We need 50,000 small pinions a year for a servo gearbox. Each is fixed in a brass wheel and drives the next, larger wheel. Heights are from the pinion's lower end.

- It turns on a fixed, hardened 2 mm h6 pin, greased, at up to 720 rpm.
- The brass wheel that drives it grips it from 0 to 1.75. That wheel can be broached to any shape up to 4.5 mm across.
- The driven wheel has 34 teeth, module 0.4, 20 degrees, shift -0.4, at 9 mm centres, and spans 2.25 to 3.85. The ratio is 34 : 11.
- Stall torque is 59 mN m, with frequent reversals.
- Fixed bosses limit it at -0.05 and 4.5.
- It must not work loose in the brass or wear before the wheel it drives.

Each pinion tooth works three times for every one of the wheel's, and 59 mN m at a 2.2 mm radius is 27 N on a tooth. So the pinion is 42CrMo4, turned, hobbed, hardened and phosphated; the phosphate holds grease and keeps rust off.

Eleven unshifted teeth would be undercut. A shift of +0.4 avoids that and matches the wheel's -0.4 at 9 mm centres. The root is 3.72 mm across, which leaves 0.84 mm of steel round the 2.03 mm bore.

A plain round spigot would hold by friction alone. Here the hob runs through the whole length, and the lower 1.75 mm is turned to 4.4 mm, so stubs of the teeth remain. They key into the broached wheel, which drives them by their flanks. Above them the full teeth are 2.6 mm long and overlap the driven wheel at both ends. The total of 4.35 mm leaves 0.15 under the upper boss.

The model, in CadQuery:

```python
"""Second pinion."""

import math
import cadquery as cq


class Gear:
    def __init__(
        self,
        module,
        teeth,
        shift,
        backlash,  # taken off each tooth
        angle=20,
    ):
        self.module = module
        self.teeth = teeth
        self.shift = shift
        self.backlash = backlash
        self.angle = angle

    @property
    def tip_d(self):
        return self.module * (self.teeth + 2 + 2 * self.shift)

    @property
    def root_d(self):
        return self.module * (self.teeth - 2.5 + 2 * self.shift)


SECOND_PINION = Gear(0.4, 11, 0.4, 0.02)
PIN_BORE = 2.03
EDGE = 0.15
SECOND_SPIGOT_D = 4.4
SECOND_SPIGOT_H = 1.75
SECOND_PINION_H = 2.6


def polar(r, degrees):
    return r * math.cos(math.radians(degrees)), r * math.sin(math.radians(degrees))


def gear_outline(workplane, gear):
    """Involute teeth, the first one on +x."""
    pitch_r, angle = gear.module * gear.teeth / 2, math.radians(gear.angle)
    base_r, root_r, tip_r = pitch_r * math.cos(angle), gear.root_d / 2, gear.tip_d / 2
    thickness = gear.module * (math.pi / 2 + 2 * gear.shift * math.tan(angle)) - gear.backlash

    def half_tooth(r):
        at = math.acos(min(base_r / r, 1))
        return math.degrees(thickness / (2 * pitch_r) + math.tan(angle) - angle - math.tan(at) + at)

    pitch = 360 / gear.teeth
    middle_r = 0.55 * base_r + 0.45 * tip_r
    foot, middle, tip = half_tooth(base_r), half_tooth(middle_r), half_tooth(tip_r)

    outline = workplane.moveTo(*polar(root_r, -foot))
    for k in range(gear.teeth):
        at = k * pitch
        outline = (
            outline.lineTo(*polar(base_r, at - foot))
            .threePointArc(polar(middle_r, at - middle), polar(tip_r, at - tip))
            .threePointArc(polar(tip_r, at), polar(tip_r, at + tip))
            .threePointArc(polar(middle_r, at + middle), polar(base_r, at + foot))
            .lineTo(*polar(root_r, at + foot))
            .threePointArc(polar(root_r, at + pitch / 2), polar(root_r, at + pitch - foot))
        )
    return outline.close()


def pinion_outside(gear, width, spigot_d, spigot_h):
    """(radius, height) along a pinion's outside, from the end of its spigot."""
    return [(spigot_d / 2 - EDGE, 0), (spigot_d / 2, EDGE), (spigot_d / 2, spigot_h), (gear.tip_d / 2, spigot_h),
            (gear.tip_d / 2, spigot_h + width - EDGE), (gear.tip_d / 2 - EDGE, spigot_h + width)]


gear = SECOND_PINION
width = SECOND_PINION_H
spigot_d = SECOND_SPIGOT_D
spigot_h = SECOND_SPIGOT_H

top = spigot_h + width
blank = (
    cq.Workplane("XZ")
    .polyline([(PIN_BORE / 2, EDGE), (PIN_BORE / 2 + EDGE, 0), *pinion_outside(gear, width, spigot_d, spigot_h),
               (PIN_BORE / 2, top)])
    .close()
    .revolve(360, (0, 0, 0), (0, 1, 0))
)
tooth_gaps = gear_outline(cq.Workplane("XY").circle(gear.tip_d / 2 + 1), gear).extrude(top)

result = blank.cut(tooth_gaps)
```
